A motor controller rides on a drone's arm and needs a housing that also cools it. Heights are from the arm's axis, lengths from the housing's middle.

The board, 126 × 58 mm, lies with its back at 69 mm and has M3 screws at ±58, ±24. Its hot area is 50 mm square, centred at +22. Allow 60 W of heat there, through 1 mm of gap filler at 3.6 W/mK. Soldered pins stand up to 1.5 mm behind the board in three places: 52 to 61 mm out toward each end, within 16 mm of the centreline, and from −15 to −10, within 24 mm of it. A flat lid closes the side toward the arm, from 40 to 42 mm, with M3 screws at ±70.5, ±25.5. Each end has a socket 42 mm wide, between lid and board.

It straddles a saddle 65.8 mm wide and is held by M4 screws at 34 mm height, at −43 and −25, on both sides. Keep within 165 × 75 mm and between 25 and 90 mm height. Rotor wash and spray reach it, to IP56. We build 400 a year.

Heat decides the roof. Through 50 × 50 mm of filler, 60 W costs about 7 K, so the metal behind it should spread the heat well. I leave the roof 6 mm thick there and thin it to 2 mm where the pins need room. Seven ribs, 11 mm wide and 4 mm high, stand across the top in the rotor's wash.

The case is a tub, 156 × 70 mm with 2 mm walls, open toward the arm and notched at each end for the socket. Roof and walls are one piece, so only the joints at lid and sockets need sealant. The side walls run down past the lid as skirts to 28 mm height; they straddle the saddle and carry its screws. Corner posts hold the lid screws, and ledges hold the board.

Milling from solid 6061-T6 takes two set-ups, one for each face, plus a jig to drill the side walls, and leaves no joint between the hot area and the ribs. Inside corners have radii of about 4 mm, for a cutter that can reach the depth.

CAD program (FreeCAD, mm):

```python
"""Controller case. Ribbed tub, open toward the arm, with a notch in each end for a socket."""

import FreeCAD as App
import Part
from FreeCAD import Vector

PITCH = {3: 0.5, 4: 0.7, 5: 0.8, 6: 1, 8: 1.25, 10: 1.5}  # ISO 261 coarse
CLEAR = {3: 3.4, 4: 4.5, 5: 5.5, 6: 6.6, 8: 9, 10: 10.2}
SHEET = 2
ESC_L = 156
ESC_W = 70
ESC_SKIRT = 28
ESC_LID_Z = 40
ESC_TOP = 76
ESC_WALL = 2
ESC_RIBS, ESC_RIB_W, ESC_RIB_PITCH, ESC_RIB_H = 7, 11, 21, 4
ESC_ROOM_L = 152
ESC_ROOM_W = 66
ESC_BOARD_Z = 69
ESC_PAD_X = 22
ESC_PAD_L = 50
ESC_PAD_T = 1
ESC_BOARD_HOLES = (58, 24)
ESC_LID_HOLES = (70.5, 25.5)
NOTCH_W = 42
BOARD_THREAD = 4.2
BOARD_SPARE = 2
SADDLE_X = -34
SADDLE_SCREW_X = 9
SADDLE_SCREW_Z = 34
BOTH = (1, -1)


def four(x, y):
    return [(sx * x, sy * y) for sy in BOTH for sx in BOTH]


def bore(point, way, d, depth):
    """A hole from point, drilled along way."""
    return Part.makeCylinder(d / 2, depth, point, way)


def tapped(point, way, d, depth, spare=3):
    """A blind thread, with the core hole so many pitches deeper."""
    core = bore(point, way, d - PITCH[d], depth + spare * PITCH[d])
    return bore(point, way, d, depth).fuse(core)


def prism(points, z, height, radius):
    """A polygon extruded up from z, with its upright edges rounded."""
    corners = [Vector(x, y, z) for x, y in points]
    face = Part.Face(Part.makePolygon(corners + corners[:1]))
    solid = face.extrude(Vector(0, 0, height))
    return solid.makeFillet(radius, [e for e in solid.Edges if e.BoundBox.ZLength > height / 2])


def rectangle(start, stop, width):
    """Corners of a rectangle from start to stop in x, centred in y."""
    y = width / 2
    return [(start, -y), (stop, -y), (stop, y), (start, y)]


ESC_SEAT = ESC_LID_Z + SHEET
SADDLE_SCREWS = [(s * SADDLE_SCREW_X, side) for side in BOTH for s in BOTH]


def room(length, width, post):
    """Plan of a case's inside: a rectangle with a screw post in each corner."""
    x, y, px, py = length / 2, width / 2, post[0] - 4.5, post[1] - 4.5
    quarter = [(x, py), (px, py), (px, y)]
    half = quarter + [(-a, b) for a, b in reversed(quarter)]
    return half + [(a, -b) for a, b in reversed(half)]


roof = ESC_TOP - ESC_WALL
case = prism(rectangle(-ESC_L / 2, ESC_L / 2, ESC_W), ESC_SKIRT, ESC_TOP + ESC_RIB_H - ESC_SKIRT, 2)
for k in range(ESC_RIBS):
    x = ESC_RIB_W - ESC_L / 2 + k * ESC_RIB_PITCH
    case = case.cut(Part.makeBox(ESC_RIB_PITCH - ESC_RIB_W, ESC_W, ESC_RIB_H, Vector(x, -ESC_W / 2, ESC_TOP)))
case = case.cut(Part.makeBox(ESC_RIB_W, ESC_W, ESC_RIB_H, Vector(ESC_L / 2 - ESC_RIB_W, -ESC_W / 2, ESC_TOP)))
case = case.cut(Part.makeBox(ESC_L, ESC_W - 2 * ESC_WALL, ESC_SEAT, Vector(-ESC_L / 2, ESC_WALL - ESC_W / 2, 0)))
case = case.cut(prism(room(ESC_ROOM_L, ESC_ROOM_W, ESC_LID_HOLES), 0, ESC_BOARD_Z, 4.2))

# the board lies on the four corner ledges and on the filler between them
ledge = 4.5 - ESC_BOARD_HOLES[0]
case = case.cut(prism(rectangle(ledge, -ledge, ESC_ROOM_W), ESC_BOARD_Z, ESC_PAD_T, 4.2))

# room for the pins; the roof stays thick over the board's hot area
pad_from, pad_to, end = ESC_PAD_X - ESC_PAD_L / 2, ESC_PAD_X + ESC_PAD_L / 2, ESC_ROOM_L / 2
for start, stop, width in (
    (-end, pad_from - 1, 2 * ESC_BOARD_HOLES[1] - 8),
    (pad_to + 1, end, 2 * ESC_BOARD_HOLES[1] - 8),
    (ledge, pad_from - 1, ESC_ROOM_W),
):
    case = case.cut(prism(rectangle(start, stop, width), ESC_BOARD_Z, roof - ESC_BOARD_Z, 4.2))

for x, y in four(*ESC_LID_HOLES):
    case = case.cut(tapped(Vector(x, y, ESC_SEAT), Vector(0, 0, 1), 3, 9))
for x, y in four(*ESC_BOARD_HOLES):
    case = case.cut(tapped(Vector(x, y, ESC_BOARD_Z), Vector(0, 0, 1), 3, BOARD_THREAD, BOARD_SPARE))
case = case.cut(Part.makeBox(ESC_L, NOTCH_W, ESC_BOARD_Z, Vector(-ESC_L / 2, -NOTCH_W / 2, 0)))
for x, side in SADDLE_SCREWS:
    point = Vector(SADDLE_X + x, side * ESC_W / 2, SADDLE_SCREW_Z)
    case = case.cut(bore(point, Vector(0, -side, 0), CLEAR[4], ESC_WALL))

result = case.removeSplitter()
Part.show(result)
```
